All outside leads of a bench instrument plug in at the back, and one panel inside the rear wall holds the sockets. Datum: the wall's inner face, the panel's centre line, and the top of the base plate as z = 0.

The wall has a window 28 mm wide, from z = 0 to 142, and M3 clearance holes at x = ±12, z = 148. The base plate has M3 countersunk holes from below at x = ±8, 9.5 mm in from the wall.

To be fitted: two 9-way D-sub sockets mounted from behind (cut-out 20.5 x 11.4, screws 25 apart), a 5.5 x 2.1 power jack (8 mm neck) and a rocker switch (cut-out 19.2 x 12.9). A plug is pushed in with up to 30 N. The panel also joins the sockets' metal shells electrically. Dry indoor air, 200 a year.

The hexagonal posts that take a D-sub plug's screws are 4.8 mm across and stand out through the window. Side by side they would span 25 + 4.8 = 29.8 mm, and the window is only 28 mm wide, so the sockets stand upright, in one column with the rest: D-subs at z = 33 and 70, jack at 100, switch at 126.

The panel is 1.5 mm DC01, zinc plated, laser cut and bent once. It is 40 mm wide, so it overlaps the window by 6 mm each side, and 153 high. The bend makes a foot 14.5 mm deep on the base plate. Steel joins the sockets' shells electrically and holds self-clinching M3 nuts: two in the foot, two at the top, so the screws go in from outside.

A 30 N push at the upper D-sub, between supports 148 mm apart, makes about 1,100 N·mm. Across the cut-out 28.6 x 1.5 mm remains: near 100 MPa, below the steel's yield.

CAD program (FreeCAD, mm):

```python
"""Connector panel.

The panel's centre line lies at x = -19 and the wall's inner face at y = 117.5, with the inside toward -y; z = 0 is the top of the base plate.
The heights among the constants count from 52 mm lower (DECK)."""

import FreeCAD as App
import Part
from FreeCAD import Vector
import math

UP = Vector(0, 0, 1)
FRONT = Vector(0, -1, 0)
RIGHT = Vector(1, 0, 0)
CLINCH_HOLE = 4.2
PLATE_Z, PLATE_T = 42, 10
DECK = PLATE_Z + PLATE_T
TOWER_BACK = 119
SKIN = 1.5
PANEL_X, PANEL_W, PANEL_TOP, PANEL_T, PANEL_TOE = -19, 40, 205, 1.5, 103
PANEL_FEET, PANEL_SCREWS = [(PANEL_X + s * 8, 108) for s in (-1, 1)], [(PANEL_X + s * 12, 200) for s in (-1, 1)]
DSUBS, DSUB_PITCH, JACK_Z, SWITCH_Z = (85, 122), 25, 152, 178
OVER = 0.2  # how far the cutters stand out of the sheet on each side


def drilled(d, points, along, depth):
    return [Part.makeCylinder(d / 2, depth + 2 * OVER, Vector(*p) - along * OVER, along) for p in points]


def clinched(points, along, t):
    """For self-clinching nuts, which stand on the far side of the sheet."""
    return drilled(CLINCH_HOLE, points, along, t)


def at_z(points, z):
    return [(x, y, z) for x, y in points]


PLATE_BACK = TOWER_BACK - SKIN
PANEL_HOLES = {"shell": clinched([(x, PLATE_BACK, z - DECK) for x, z in PANEL_SCREWS], FRONT, PANEL_T),
               "foot": clinched(at_z(PANEL_FEET, 0), UP, PANEL_T),
               "sockets": drilled(3.1, [(PANEL_X, PLATE_BACK, z + s * DSUB_PITCH / 2 - DECK) for z in DSUBS for s in (-1, 1)], FRONT, PANEL_T)}
DSUB_CUTOUT, JACK_HOLE, SWITCH_CUTOUT = (11.4, 20.5), 8.2, (12.9, 19.2)  # DE-9 mounted from behind, 5.5 x 2.1 jack, 19 x 13 rocker

t = PANEL_T


def window(size, z):
    """A cutter of this width and height through the wall, centred at height z."""
    w, h = size
    return Part.makeBox(w, t + 2 * OVER, h, Vector(PANEL_X - w / 2, PLATE_BACK - t - OVER, z - DECK - h / 2))


def section_point(y, z):
    return Vector(PANEL_X - PANEL_W / 2, y, z)


def bend(r, angle):
    """The point at this angle on the bend of radius r."""
    a = math.radians(angle)
    return section_point(PLATE_BACK - 2 * t + r * math.cos(a), 2 * t + r * math.sin(a))


# The sheet's section, with an inner bend radius of t
top = PANEL_TOP - DECK
toe_low, toe_high = section_point(PANEL_TOE, 0), section_point(PANEL_TOE, t)
top_back, top_front = section_point(PLATE_BACK, top), section_point(PLATE_BACK - t, top)
section = Part.Wire([
    Part.LineSegment(toe_low, bend(2 * t, -90)).toShape(),
    Part.Arc(bend(2 * t, -90), bend(2 * t, -45), bend(2 * t, 0)).toShape(),
    Part.LineSegment(bend(2 * t, 0), top_back).toShape(),
    Part.LineSegment(top_back, top_front).toShape(),
    Part.LineSegment(top_front, bend(t, 0)).toShape(),
    Part.Arc(bend(t, 0), bend(t, -45), bend(t, -90)).toShape(),
    Part.LineSegment(bend(t, -90), toe_high).toShape(),
    Part.LineSegment(toe_high, toe_low).toShape(),
])
panel = Part.Face(section).extrude(RIGHT * PANEL_W)

cutters = []
for z in DSUBS:
    cutout = window(DSUB_CUTOUT, z)
    corners = [e for e in cutout.Edges if abs(e.BoundBox.YLength - (t + 2 * OVER)) < 0.01 and abs(e.Length - (t + 2 * OVER)) < 0.01]
    cutters.append(cutout.makeFillet(1.5, corners))
cutters += drilled(JACK_HOLE, [(PANEL_X, PLATE_BACK, JACK_Z - DECK)], FRONT, t)
cutters.append(window(SWITCH_CUTOUT, SWITCH_Z))
for holes in PANEL_HOLES.values():
    cutters += holes

result = panel.cut(cutters).removeSplitter()
Part.show(result)
```
